A helical pinion is pushed onto a keyed 20 mm shaft from below and must be kept there, yet come off for replacement.

Measure from the pinion's lower face and the shaft's axis. The shaft ends 1 mm inside that face and has an M6 thread, 16 deep, in its end. The pinion's upper end, 31.5 mm above that face, sits against a 25 mm shoulder on the shaft. The pinion's keyway reaches 12.8 mm from the axis, and its tooth roots start at 23.6 mm. The teeth push the pinion along the shaft with up to 475 N, in either direction, as the drive reverses.

Below the pinion there are 16 mm down to a fixed floor, and 24 mm all round the axis. Some grease and dust will reach it. Make 300 a year.

Because the shaft stops 1 mm short, a plain disc across the bore clamps the pinion and not the shaft. It needs 15 mm of radius to cover the keyway's corners at about 13 and still bear on a full ring outside it; that also stays well inside the tooth roots.

A single M6 countersunk screw holds it, set in medium-strength thread lock, because the reversing drive could otherwise work it loose; a hand key still gets it out. At 475 N the screw carries only 24 MPa, so strength isn't the question. The thickness of 5 mm comes from the head: the 13.5 mm countersink goes 3.45 deep and leaves 1.5 mm of straight hole under it, and nothing stands out below.

The disc is turned from C45 bar, parted off, faced and blackened. The outer edge has a 0.5 mm chamfer.

CAD program (build123d, mm):

```python
"""End washer. It bears on the pinion at z = 0, and z runs down from there; the countersink takes an ISO 10642 M6."""

from build123d import *

LEAD_IN = 0.5
CLEAR = {3: 3.4, 4: 4.5, 5: 5.5, 6: 6.6}
WASHER_D, WASHER_T, SINK_D = 30, 5, 13.5
UP = (Align.CENTER, Align.CENTER, Align.MIN)


def level(z):
    return Plane.XY.offset(z)


with BuildPart() as washer:
    Cylinder(WASHER_D / 2, WASHER_T, align=UP)
    chamfer(washer.edges().sort_by(Axis.Z)[-1], LEAD_IN)
    with Locations(level(WASHER_T)):
        CounterSinkHole(CLEAR[6] / 2, SINK_D / 2, counter_sink_angle=90)

result = washer.part
```
